Eighty a year: the platform that carries one 20 kg tray, 400 × 300 mm, up and down a lift. Trays are pushed onto it from the side away from the wall, and slide over its face.

Distances are from the lift's wall plane and from the platform's centreline; heights are from its loading face.
- Two arms, 10 mm thick, at ±135 mm, support it from 42 to 477 mm. Their top edges have M4 threads at 102 and 464 mm.
- Two plastic rails are screwed on with M4 at ±214 mm, 126 and 414 mm out. A threshold strip shares the arms' outer screws.
- Belt clamps reach 68 mm out, at ±188 to ±252 mm, up to 4 mm below the loading face.
- The lift's two belts run upright past the wall edge, up to 55.4 mm out, at ±204 to ±236 mm.
- A fixed deck begins at 495 mm. Posts stand at ±330 mm.
- When packed, the next platform is 90 mm lower, with rails 10 mm high on it.

The lift carries its weight, so every gram counts.

Two arms already carry the load, so a thin sheet can span the 270 mm between them. A 200 N tray spread over its 400 mm length bends it with about 3,500 N mm. On 430 × 2 mm of flat sheet that is 12 MPa.

I take 2 mm 5052-H32, which folds without cracking and keeps the piece near 1.6 kg. It is 600 mm long and reaches from 60 to 490 mm, 5 mm short of the deck.

Three edges are folded down 25 mm, which stiffens the overhangs. The wall edge stays flat: a flange there would hit the arms and the belt clamps, which the sheet clears by 2 mm. The flanges stop short at the corners, so nothing needs welding.

Eight 4.5 mm holes take all the M4 screws. Laser and press brake suit 80 a year, and hard anodising resists the sliding trays.

The model, in FreeCAD:

```python
"""Platform. Lies on its loading face, so z points down in use; y starts at the wall edge, 60 mm out from the wall plane.
Three edges are folded; the one at the wall stays flat for the arms."""

import math
import FreeCAD as App
import Part
from FreeCAD import Vector

X = Vector(1, 0, 0)
Y = Vector(0, 1, 0)
BOTH = (-1, 1)
TRAY_WIDTH, TRAY_LENGTH = 300, 400  # the 400 x 300 module of ISO 3394, 100 high
PLATFORM_LENGTH = 600
PLATFORM_WIDTH = 430
PLATFORM_EDGE = 25
PLATFORM_SHEET = 2
THRESHOLD_WIDTH = 40
THRESHOLD_AT = 404
NEST_RAIL = 20
NEST_PLAY = 4  # a side, round the tray
NEST_HALF, NEST_BACK = TRAY_LENGTH / 2 + NEST_PLAY, THRESHOLD_AT - THRESHOLD_WIDTH / 2 - TRAY_WIDTH - 2 * NEST_PLAY
ARM_X = 135
PLATFORM_BOLTS = (42, THRESHOLD_AT)
CLEAR = {4: 4.5, 5: 5.5, 6: 6.6, 8: 9}


def through(points, thickness, d):
    return [Part.makeCylinder(d / 2, thickness, Vector(x, y, 0)) for x, y in points]


def both_sides(points):
    return points + [(-x, y) for x, y in reversed(points)]


def rounded(points, radius):
    """Edges of an open polyline whose square corners are rounded."""
    edges, start = [], points[0]
    for a, b, c in zip(points, points[1:], points[2:]):
        back = (a - b).normalize() * radius
        ahead = (c - b).normalize() * radius
        middle = b + (back + ahead) * (1 - math.sqrt(0.5))
        edges.append(Part.LineSegment(start, b + back).toShape())
        edges.append(Part.Arc(b + back, middle, b + ahead).toShape())
        start = b + ahead
    edges.append(Part.LineSegment(start, points[-1]).toShape())
    return edges


def folded(path, sheet, normal):
    """Section of a sheet whose outside follows path, with square bends to the left at an inside radius of one thickness."""
    corners = [Vector(*p) for p in path]
    inward = [normal.cross((b - a).normalize()) * sheet for a, b in zip(corners, corners[1:])]
    inside = [p + sum(inward[max(k - 1, 0):k + 1], Vector()) for k, p in enumerate(corners)]
    edges = rounded(corners, 2 * sheet)
    edges.append(Part.LineSegment(corners[-1], inside[-1]).toShape())
    edges += rounded(inside[::-1], sheet)
    edges.append(Part.LineSegment(inside[0], corners[0]).toShape())
    return Part.Face(Part.Wire(edges))


WALL_SCREWS, THRESHOLD_SCREWS = ([(s * ARM_X, y) for s in BOTH] for y in PLATFORM_BOLTS)
NEST_SCREWS = [(NEST_HALF + NEST_RAIL / 2, y) for y in (NEST_BACK - NEST_RAIL / 2, THRESHOLD_AT - 50)]
PLATFORM_HOLES = through(WALL_SCREWS + THRESHOLD_SCREWS + both_sides(NEST_SCREWS), PLATFORM_SHEET, CLEAR[4])

half, bend = PLATFORM_LENGTH / 2, 2 * PLATFORM_SHEET
sides = folded(
    [(-half, 0, PLATFORM_EDGE), (-half, 0, 0), (half, 0, 0), (half, 0, PLATFORM_EDGE)],
    PLATFORM_SHEET,
    Vector(0, -1, 0),
).extrude(Y * (PLATFORM_WIDTH - bend))
front = folded(
    [(bend - half, 0, 0), (bend - half, PLATFORM_WIDTH, 0), (bend - half, PLATFORM_WIDTH, PLATFORM_EDGE)],
    PLATFORM_SHEET,
    X,
).extrude(X * (2 * (half - bend)))
part = sides.fuse(front).removeSplitter()

result = part.cut(PLATFORM_HOLES)
Part.show(result)
```
